- Job: middle housing of a servo motor. It holds the wound stator, joins the front flange to the rear housing and sheds heat.
- Datum: motor axis and mounting face; z runs rearward, y up.
- Stator: 166 mm steel stack, z 36 to 86, inserted from the rear. Peak torque 46.5 N m, with the body at 100 °C and the stack at 110 °C.
- End housings: faces at z 21 and 123, with 170.98 mm spigots 6 mm long.
- At each end, four M8 screws reach in, 14 mm at the front and 13 at the rear, at (-83, 45.5) and every quarter turn from there. One 6 mm dowel, 8 mm deep, at (-45.5, 83).
- Connector base on top: 44.4 mm square, centred at z 90.5, seat at y 86.5. Four M3 screws at ±7.5 along and ±12.7 across, each through a bare 6.5 mm foot that stands on the seat and earths the base. Lead opening 18 x 17 mm at z 98. M4 earth terminal at z 80, y 88.2.
- Room: the flange's 180 mm square.
- Sealed to IP67. 12,000 a year.

The section is the same from end to end, so I extrude it in 6063-T6, saw it and face it to 102 mm. A casting would need draft along the stator's seat.

The tube is 177 mm outside and 164.6 mm inside. The screws lie outside it, so four of the eight ribs, each 20 mm wide, carry them. There a 5 mm port leads the 6.8 mm tap drill.

The stator seat is bored to 165.8 mm, 0.2 mm under the stack. Hot, the body grows 0.30 mm and the stack 0.18 mm, so about 0.07 mm of grip remains and no key is needed. The unbored tube in front leaves a 0.6 mm shoulder that stops the stack at z 36.

Both ends are bored to 171 mm, 6.5 mm deep, so the spigots never bottom. That leaves a 3 mm wall. The shrink fit swells the front end by more than the spigot's 0.02 mm of play, so I finish the front face and bore only once the stator is in, true to the stator's bore. The connector seat is milled flat, with a 10 mm pad left standing for the earth terminal and kept free of paint. The seat stays bare under the base's four feet too, since they earth the base.

The part in CadQuery (millimetres):

```python
"""Stator body."""

import math
import cadquery as cq

LEAD_IN = 0.5
STATOR_PRESS = 0.2  # shrunk on at 140 C; with the body at 100 C and the stack at 110, 0.07 is left, which holds 500 N m
TAP_DRILL = {2.5: 2.05, 3: 2.5, 4: 3.3, 5: 4.2, 6: 5, 8: 6.8, 12: 10.2}
FRAME = 180
BODY_FROM, BODY_TO, BODY_D = 21, 123, 177
RIB_IN, RIB_OUT, RIB_EDGE_R, RIB_ROOT_R = 35, 55, 1, 1.5
TIE_OUT, TIE_SIDE = 83, 45.5  # the axis of each rib's screw port
TIE_SCREW = 8
TIE_THREAD = 17
TIE_DRILLED = 20
PORT_D = 5
DOWEL_D = 6
DOWEL_L = 12
DOWEL_OUT = 4
DOWEL_PRESS = 0.02
TUBE_BORE = 164.6  # as extruded
SPIGOT_D = 171
SPIGOT_L = 6
BASE_AT, FLAT_TOP, FLAT_L = 90.5, 86.5, 46  # the milled seat of the connector base
LEAD_SLOT_AT, LEAD_SLOT_L, LEAD_SLOT_W, LEAD_SLOT_R = 7.5, 18, 17, 4.5  # from the base's centre
EARTH_AT, EARTH_PAD_D, EARTH_PAD_TOP = -10.5, 10, 88.2  # a bare pad left standing on the seat, for the earth screw
STATOR_D = 166
STACK_FROM = 36
BASE_W = 44.4
BASE_SCREW_PITCH = (15, 25.4)


def polar(radius, angle):
    return radius * math.cos(math.radians(angle)), radius * math.sin(math.radians(angle))


def spun(point, angle):
    c, s = polar(1, angle)
    return point[0] * c - point[1] * s, point[0] * s + point[1] * c


QUARTERS = (0, 90, 180, 270)
TIES = [spun((-TIE_OUT, TIE_SIDE), a) for a in QUARTERS]  # every second rib carries a screw at each end
FREE_PORTS = [spun((-TIE_SIDE, TIE_OUT), a) for a in QUARTERS]
DOWEL_AT = FREE_PORTS[0]


def level(station):
    """A workplane across the motor's axis."""
    return cq.Workplane("XY", origin=(0, 0, station))


def on_top(height, station):
    """A level plane on top of an axial piece, its X along the motor's axis."""
    return cq.Workplane(cq.Plane(origin=(0, height, station), xDir=(0, 0, 1), normal=(0, 1, 0)))


def ribbed_body(station, length):
    """The body's section, which the flange and the brake housing continue."""
    tube, flat = BODY_D / 2, FRAME / 2

    def at_root(edge):
        c = edge.Center()
        return abs(math.hypot(c.x, c.y) - tube) < 0.01 and min(abs(c.x), abs(c.y)) > 1

    def at_rib_edge(edge):
        c = edge.Center()
        return max(abs(c.x), abs(c.y)) > flat - 0.01

    return (
        level(station)
        .circle(tube)
        .extrude(length)
        .union(level(station).rarray(RIB_IN + RIB_OUT, 1, 2, 1).rect(RIB_OUT - RIB_IN, 2 * flat).extrude(length))
        .union(level(station).rarray(1, RIB_IN + RIB_OUT, 1, 2).rect(2 * flat, RIB_OUT - RIB_IN).extrude(length))
        .edges("|Z").filter(at_root).fillet(RIB_ROOT_R)
        .edges("|Z").filter(at_rib_edge).fillet(RIB_EDGE_R)
    )


COUNTERBORE_L = SPIGOT_L + 0.5
STATOR_SEAT_D = STATOR_D - STATOR_PRESS  # shrink fit
DOWEL_SEAT_D, DOWEL_SEAT_L = DOWEL_D - DOWEL_PRESS, DOWEL_L - DOWEL_OUT

# the extrusion, with a screw port in each rib
length = BODY_TO - BODY_FROM
body = (
    ribbed_body(BODY_FROM, length)
    .cut(level(BODY_FROM).circle(TUBE_BORE / 2).extrude(length))
    .cut(level(BODY_FROM).pushPoints(TIES + FREE_PORTS).circle(PORT_D / 2).extrude(length))
)

# both spigot seats, and the stator's seat with its shoulder
mouth, seat = SPIGOT_D / 2, STATOR_SEAT_D / 2
body = body.cut(
    cq.Workplane("XZ")
    .polyline([
        (0, BODY_FROM), (mouth + LEAD_IN, BODY_FROM), (mouth, BODY_FROM + 2 * LEAD_IN), (mouth, BODY_FROM + COUNTERBORE_L), (TUBE_BORE / 2 - 1, BODY_FROM + COUNTERBORE_L),
        (TUBE_BORE / 2 - 1, STACK_FROM), (seat, STACK_FROM), (seat, BODY_TO - COUNTERBORE_L - LEAD_IN), (seat + LEAD_IN, BODY_TO - COUNTERBORE_L), (mouth, BODY_TO - COUNTERBORE_L),
        (mouth, BODY_TO - 2 * LEAD_IN), (mouth + LEAD_IN, BODY_TO), (0, BODY_TO)])
    .close()
    .revolve(360, (0, 0, 0), (0, 1, 0))
)

for station, inward in ((BODY_FROM, 1), (BODY_TO, -1)):
    body = (
        body
        .cut(level(station).pushPoints(TIES).circle(TIE_SCREW / 2).extrude(inward * TIE_THREAD))
        .cut(level(station).pushPoints(TIES).circle(TAP_DRILL[TIE_SCREW] / 2).extrude(inward * TIE_DRILLED))
        .cut(level(station).pushPoints([DOWEL_AT]).circle(DOWEL_SEAT_D / 2).extrude(inward * DOWEL_SEAT_L))
    )

# seat of the connector base with the earth pad, lead slot and tapped holes
body = (
    body
    .cut(
        on_top(FLAT_TOP, BASE_AT)
        .rect(FLAT_L, BASE_W)
        .pushPoints([(EARTH_AT, 0)])
        .circle(EARTH_PAD_D / 2)
        .extrude(FRAME / 2 - FLAT_TOP)
    )
    .cut(on_top(EARTH_PAD_TOP, BASE_AT + EARTH_AT).circle(EARTH_PAD_D).extrude(FRAME / 2 - EARTH_PAD_TOP))
    .cut(on_top(EARTH_PAD_TOP, BASE_AT + EARTH_AT).circle(4 / 2).extrude(-10))
    .cut(
        on_top(FLAT_TOP, BASE_AT + LEAD_SLOT_AT)
        .rect(LEAD_SLOT_L, LEAD_SLOT_W)
        .extrude(-10)
        .edges("|Y")
        .fillet(LEAD_SLOT_R)
    )
    .cut(on_top(FLAT_TOP, BASE_AT).rarray(*BASE_SCREW_PITCH, 2, 2).circle(3 / 2).extrude(-10))
)

result = body
```
